- Metal skeleton of one finger of a prosthetic hand, driven by the knuckle shaft.
- Shaft: a 6 mm hexagon with a corner toward +x, the first figure of the points below. The neighbouring finger's hub ends at the datum on it, and a 9.96 mm sleeve begins 6.4 mm further on; both clamp this part endwise.
- Finger's middle line, from the shaft's axis, in mm: (9, -0.7), (20, -2.5), (30, -6), (41, -12.5), tip (50, -21). Along the shaft it lies 4.8 to 7.2 mm from the datum.
- A nylon core is slid over it in an arc and gives the finger its shape: about 12 mm thick near the knuckle and 7 mm at the tip.
- Worst load: the drive's clutch slips at up to 11.5 N m on the shaft, all of it against this fingertip.
- 200 a year.

The tip is 54 mm from the shaft, so 11.5 N m means 212 N there. I want a thin blade that leaves most of the finger to the core, and choose 2 mm. Halfway along, the blade is 5.8 mm deep and bends with 212 x 31 = 6.6 N m, or about 590 MPa. Aluminium 7075 would stay bent at that. Tempered 42CrMo4 doesn't, so the finger is steel, blackened against rust.

Hub and blade are milled from one block, because a joint at the knuckle would carry the whole torque. The hub is 10 mm across and fills the 6.4 mm between its neighbours, which gives the broached hexagon its longest bearing. The hexagon is 6.05 mm wide and slides onto the shaft.

The blade follows the finger's bend as one arc, so the core can be turned onto it. It narrows from the hub to 3.8 mm at its end, roughly as the bending moment falls.

The part in CadQuery (millimetres):

```python
"""Ring finger. The shaft's axis stands at x = 55, y = 4, along z; the brief's datum on it is z = 11.4, and the sleeve lies above."""

from math import sqrt
import cadquery as cq

FINGER_AXIS = (55, 4)
DIGIT = [(*FINGER_AXIS, 17.4, 5.5, 7.6), (64, 3.3, 17.7, 5.8, 7.1), (75, 1.5, 18.4, 5.7, 6.4), (85, -2, 18.6, 5.4, 5.9), (96, -8.5, 17.9, 4.9, 5.2), (105, -17, 16.2, 4.7, 4.6)]
BLADE = (15.8, 17.8, 2.4, 4.3, 2.9, 1.9)
HUB = (11.4, 17.8, 5)

SHAFT_HEX = 6
HEX_PLAY = 0.05


def row_at(rows, key):
    """The row at key (its first column), on a smooth curve through all rows."""
    k = min(max(sum(r[0] <= key for r in rows) - 1, 0), len(rows) - 2)
    a, b, before, after = rows[k], rows[k + 1], rows[max(k - 1, 0)], rows[min(k + 2, len(rows) - 1)]
    h = b[0] - a[0]
    t = (key - a[0]) / h
    return [p + (q - p) * t * t * (3 - 2 * t) + h * t * (1 - t) * ((1 - t) * (q - o) / (b[0] - before[0]) - t * (r - p) / (after[0] - a[0])) for o, p, q, r in zip(before, a, b, after)][1:]


def counted(rows):
    return [(k, *row) for k, row in enumerate(rows)]


def blade_line(k):
    return cq.Vector(*row_at(counted(DIGIT), k)[:2])


def blade_middle():
    return cq.Edge.makeThreePointArc(*(blade_line(k) for k in (0, *BLADE[2:4])))


def flank(start, through, end, circles):
    """Three points of the arc near these that touches both circles (centre, radius)."""
    for _ in range(6):
        centre = cq.Edge.makeThreePointArc(start, through, end).arcCenter()
        start, end = (
            min((at + (at - centre).normalized() * (side * r) for side in (1, -1)), key=lambda p: (p - near).Length)
            for (at, r), near in zip(circles, (start, end))
        )
    return start, through, end


def blade():
    low, high = BLADE[:2]
    middle, hub_r, (bend_r, end_r) = blade_middle(), HUB[2], BLADE[4:6]
    root, tip = middle.positionAt(0), middle.positionAt(1)
    sides = []
    for side in (1, -1):
        points = [
            middle.positionAt(t) + middle.tangentAt(t).cross(cq.Vector(0, 0, side)) * r
            for t, r in ((0, hub_r), (0.5, bend_r), (1, end_r))
        ]
        sides.append(flank(*points, ((root, hub_r), (tip, end_r))))
    right, left = sides
    return (
        cq.Workplane("XY", origin=(0, 0, low))
        .moveTo(right[0].x, right[0].y)
        .threePointArc(right[1].toTuple()[:2], right[2].toTuple()[:2])
        .threePointArc((tip + middle.tangentAt(1) * end_r).toTuple()[:2], left[2].toTuple()[:2])
        .threePointArc(left[1].toTuple()[:2], left[0].toTuple()[:2])
        .threePointArc((root - middle.tangentAt(0) * hub_r).toTuple()[:2], right[0].toTuple()[:2])
        .close()
        .extrude(high - low)
    )


def blank():
    """A digit's metal before its holes: hub and curved blade."""
    low, high, radius = HUB
    hub = cq.Workplane("XY", origin=(*FINGER_AXIS, low)).circle(radius).extrude(high - low)
    return blade().union(hub)


shaft_hole = (
    cq.Workplane("XY", origin=(*FINGER_AXIS, 0))
    .polygon(6, 2 * (SHAFT_HEX + HEX_PLAY) / sqrt(3))
    .extrude(50)
)

result = blank().cut(shaft_hole)
```
